The shaft joins a stepper's rotor to a ball screw, with no coupling between them. Positions run rearward from the front bearing's front face.

- Two 684 bearings (bore 4 mm, inner ring 5.6 mm, shields 0.3 mm below the faces), at 0 to 4 and 30.5 to 34.5 mm.
- Rotor stacks with a 5 mm bore, bonded on from 7.25 to 29.25 mm. They contain axial magnets from 12.25 mm on, which the shaft must not short-circuit magnetically.
- Ball screw: its shoulder must press the front bearing's inner ring from the front at 0. Its stub has a 2.48 mm pilot to 6.5 mm and an M2 thread to 11 mm.
- The only access for tightening it, at 0.2 N m, is a 2.5 mm hexagonal opening behind the rear end. Fixed parts start at 34.8 mm.

The motor gives 0.02 N m, and thrust is 52.5 N both ways. The rotor's air gap is 0.06 mm, so run-out matters. Quantity: 500 a year.

The magnets rule out ordinary steel, so I choose stainless 303, which is practically non-magnetic and turns well. Journals and rotor seat are then ground.

The front journal is 4 mm across and starts 0.2 mm inside the bearing. The screw's shoulder therefore meets the inner ring, not the shaft, and clamps it against a 5.8 mm collar. The collar also stops the rotor stacks. Their seat is 4.98 mm, which leaves 0.02 mm for retaining compound. Its rear end is the shoulder for the second bearing.

The front bore is 2.5 H7 and 7.2 mm deep for the pilot, then M2 to 11.6 mm, so the stub never bottoms. Under the journal this leaves 0.75 mm of wall. That is enough, because the clamping force passes through the bearing's ring to the collar and not through the journal.

At the rear, a broached 2 mm hexagon, 2.5 mm deep, takes a key that fits through the opening. The shaft is 34.1 mm long and ends inside the rear bearing.

CAD program (FreeCAD, mm):

```python
"""Rotor shaft. Its journals are for two 684 bearings.

Z runs rearward from the shaft's front end, which lies 0.2 behind the front bearing's front face.
BASE_L and the places reckoned from it count from the front of the whole stage.
"""

import FreeCAD as App
import Part
from FreeCAD import Vector
from math import cos, pi, radians, sin, tan

EDGE = 0.2  # edge break
LEAD_IN = 0.3
PITCH = {1.4: 0.3, 2: 0.4, 2.5: 0.45, 8: 0.5}  # the M8 is a fine thread
KEY_PLAY = 0.04  # a socket over its ISO 2936 key
DRILL_POINT = 140
BASE_L = 139
STUB_D = 2.5
BOND_PLAY = 0.02  # for retaining compound
FRONT_BELL_L = 6
STACK_L = 24.5
STACK_Y = BASE_L + FRONT_BELL_L
STACK_END = STACK_Y + STACK_L
MOTOR_BEARING = (4, 9, 4, 5.6)  # 684ZZ
FRONT_BEARING_Y, REAR_BEARING_Y = BASE_L, STACK_END
CORE_L = 5
CORE_BORE = 5
MAGNET_L = 1
ROTOR_STACK_L = 2 * CORE_L + MAGNET_L
ROTOR_Y = STACK_Y + STACK_L / 2 - ROTOR_STACK_L
COLLAR_D, JOURNAL_L = 5.8, 3.8  # the journal ends inside the front bearing, so that the screw's shoulder clamps its ring
SHAFT_Y = FRONT_BEARING_Y + MOTOR_BEARING[2] - JOURNAL_L
SHAFT_L = REAR_BEARING_Y + JOURNAL_L - SHAFT_Y
COLLAR_END = ROTOR_Y - SHAFT_Y
STUB_SEAT_DEPTH, STUB_TAP = 7.2, (2, 11.6, 12.4)
SHAFT_KEY, SHAFT_KEY_DEPTH, SHAFT_KEY_DRILLED = 2, 2.5, 4  # hexagon socket that screws the shaft onto the stub


def turned(*profile):
    """A solid of revolution about Z from (radius, z) corners."""
    points = [Vector(r, 0, z) for r, z in profile]
    face = Part.Face(Part.makePolygon(points + points[:1]))
    return face.revolve(Vector(0, 0, 0), Vector(0, 0, 1), 360)


def tapped_hole(d, thread, drilled, angle=DRILL_POINT):
    """The room of a blind tapped hole that runs down from z = 0."""
    core = (d - PITCH[d]) / 2
    point = core * tan(radians(90 - angle / 2))
    return turned((0, 0), (d / 2, 0), (d / 2, -thread), (core, -thread), (core, -drilled), (0, -drilled - point))


def seat(d, depth, lead_in=LEAD_IN):
    """The room of a flat-bottomed bore with a lead-in, down from z = 0."""
    return turned((0, 0), (d / 2 + lead_in, 0), (d / 2, -lead_in), (d / 2, -depth), (0, -depth))


def shaft_outline(stock=0):
    """Front journal, collar, rotor seat and rear journal as (radius, z), with stock on what is ground."""
    journal, rotor_seat, shoulder = MOTOR_BEARING[0] / 2 + stock, (CORE_BORE - BOND_PLAY) / 2 + stock, SHAFT_L - JOURNAL_L
    return [(journal - EDGE - stock, 0), (journal, EDGE + stock), (journal, JOURNAL_L), (COLLAR_D / 2, JOURNAL_L), (COLLAR_D / 2, COLLAR_END),
            (rotor_seat, COLLAR_END), (rotor_seat, shoulder), (journal, shoulder), (journal, SHAFT_L - LEAD_IN - stock), (journal - LEAD_IN - stock, SHAFT_L)]


shaft = turned((0, 0), *shaft_outline(), (0, SHAFT_L))

front = App.Placement(Vector(0, 0, 0), App.Rotation(Vector(1, 0, 0), 180)).toMatrix()
shaft = shaft.cut(seat(STUB_D, STUB_SEAT_DEPTH, EDGE).transformed(front))  # H7, for the screw's pilot
shaft = shaft.cut(tapped_hole(*STUB_TAP).transformed(front))

shaft = shaft.cut(seat(SHAFT_KEY, SHAFT_KEY_DRILLED).translated(Vector(0, 0, SHAFT_L)))
corner = (SHAFT_KEY + KEY_PLAY) / 2 / cos(pi / 6)
hexagon = [Vector(corner * cos(i * pi / 3), corner * sin(i * pi / 3), SHAFT_L) for i in range(6)]
socket = Part.Face(Part.makePolygon(hexagon + hexagon[:1])).extrude(Vector(0, 0, -SHAFT_KEY_DEPTH))
shaft = shaft.cut(socket)

result = shaft.removeSplitter()
Part.show(result)
```
